- Hangs under a cart's two girders and carries either the battery or the drive cabinet. Each cart has five, so 150 a year.
- Datum: the centreline, heights from the floor.
- The girders' bottom flanges have their underside at z 278 and reach from y 340 to 560 on each side.
- What it carries must stand at z 70. Nothing may hang below z 50.
- The battery tray is 580 wide and the cabinet 584. Cable fittings on the cabinet reach y ±300 and need room for their cables.
- Tray feet and cabinet floor have 11 mm holes at y ±230, on the strap's middle line.
- Worst load: the middle one of three under the 640 kg battery may take 5/8 of it, 3.9 kN across 580 mm.

One bent U does the whole job: two legs reach up to the girders and the floor between them carries the load. It is laser-cut from 10 mm S235 and bent with an inside radius of 15 mm, so it needs no weld except at the flanges.

The legs stand 700 mm apart inside. That puts them 10 mm in from the flanges' edges, with room for a fillet weld, and leaves 50 mm beside the cable fittings. The floor's top is at z 70 and its underside at z 60.

At 120 mm wide the floor has a section modulus of 2,000 mm³. Taken as freely supported, 3.9 kN spread over 580 mm bends it with 0.40 kN m, or 200 MPa. That is under the yield of 235 MPa, and the stiff corners ease it further.

Two M10 threads at y ±230 go straight into the 10 mm floor. They are drilled from a template after welding, so they match the feet.

CAD program (OpenSCAD, mm):

```openscad
// Cradle strap. Its underside is at z = 0 here, which is z 60 in the cart.

$fn = 96;
eps = 0.01;

SIDES = [1, -1];  // left (+y), then right; the control end is +x
HEIGHT = 650;
MAT = 10;
PLATE = 12;
DECK_Z = HEIGHT - MAT - PLATE;
GIRDER_Y = 450;
GIRDER_W = 200;
GIRDER_Z = DECK_Z - 350;
BAY_Y = GIRDER_Y - GIRDER_W / 2;
STRAP_W = 120;
STRAP_T = 10;
STRAP_R = 15;
STRAP_TOP = 70;
STRAP_BOLT_Y = 230;

// A rectangle standing on y = 0 with its two lower corners rounded.
module round_bottom(width, height, r) {
    hull() {
        for (s = SIDES)
            translate([s * (width / 2 - r), r])
                circle(r);
        translate([-width / 2, r])
            square([width, height - r]);
    }
}

// A bent U across Y, standing on z = 0.
module channel_section(width, height, t, r) {
    difference() {
        round_bottom(width, height, r + t);
        translate([0, t])
            round_bottom(width - 2 * t, height - t + eps, r);
    }
}

// A bent U along X. Holes: floor as [d, x, y].
module folded_body(length, width, height, t, r, floor = []) {
    difference() {
        rotate([90, 0, 90])
            linear_extrude(length, center = true)
                channel_section(width, height, t, r);
        for (hole = floor)
            translate([hole[1], hole[2], -eps])
                cylinder(d = hole[0], h = t + 2 * eps);
    }
}

folded_body(
    length = STRAP_W,
    width = 2 * (BAY_Y + STRAP_T),
    height = GIRDER_Z - STRAP_TOP + STRAP_T,
    t = STRAP_T,
    r = STRAP_R,
    floor = [for (s = SIDES) [10, 0, s * STRAP_BOLT_Y]]
);
```
